On this robot arm a servo low in the upper arm moves the forearm through a link. Your part joins the servo's horn to the pin that the link hangs on. Datum: servo axis.

- Horn: 20 mm disc with four M3 threads on a 14 mm circle from 0°. Its centre screw, head 5.5 mm, goes in after your part is on.
- Pin: a hexagon of 7 mm across flats, standing on the horn's side of your part, 25 mm from the axis at 0°. It is held by an M4 screw from the other side.
- Load: at stall, at the end of travel, the link pulls with 95 N across the crank and 151 N along it, 17 mm off your face.
- Room: a motor case passes 30.9 mm from the axis.

It rocks through 107° indoors and gets stalled by pupils. 2,000 a year.

The link pulls well to one side of the crank, so bending out of its plane sets the thickness. The worst place is the edge of the pin's foot, where the arm is 9.6 mm wide. With 3 mm plate, 151 N × 18.5 mm over 9.6 × 3² / 6 mm³ gives 194 MPa. With the twist added I estimate about 240 MPa, to be tested. 6061-T6 yields at about 276 MPa, so 3 mm will do; at 2 mm the bending alone would be over 400 MPa.

It is laser-cut flat, and the screw holes are drilled in a jig so that they fit closely: 3.2 mm for the M3 screws and 4.1 mm for the M4.

A 21 mm disc covers the horn, with a 7 mm hole for the centre screw. The arm tapers from the disc to 11 mm and on to 9 mm at the pin. The end is round, with a 4.5 mm radius, so it reaches 29.5 mm and clears the motor case by 1.4 mm.

CAD program (CadQuery, mm):

```python
"""Crank."""

import cadquery as cq

PLATE = 3
M3 = 3
M4 = 4
AXLE_HOLE = {M3: 3.2, M4: 4.1}
HORN_D = 20
HORN_PCD = 14
HORN_ACCESS = 7
CRANK = 25
CRANK_EYE = 4.5
CRANK_NECK = 5.5

arm = (
    cq.Workplane("XY")
    .polyline([(5, 9), (14, CRANK_NECK), (CRANK, CRANK_EYE), (CRANK, -CRANK_EYE), (14, -CRANK_NECK), (5, -9)])
    .close()
    .extrude(PLATE)
    .edges("|Z and (not <X) and (not >X)")
    .fillet(6)
)
eye = cq.Workplane("XY").center(CRANK, 0).circle(CRANK_EYE).extrude(PLATE)

crank = (
    cq.Workplane("XY")
    .circle(HORN_D / 2 + 0.5)
    .extrude(PLATE)
    .union(arm)
    .union(eye)
    .faces(">Z")
    .workplane(origin=(0, 0, 0))
    .hole(HORN_ACCESS)
    .polarArray(HORN_PCD / 2, 0, 360, 4)
    .hole(AXLE_HOLE[M3])
    .pushPoints([(CRANK, 0)])
    .hole(AXLE_HOLE[M4])
)

result = crank
```
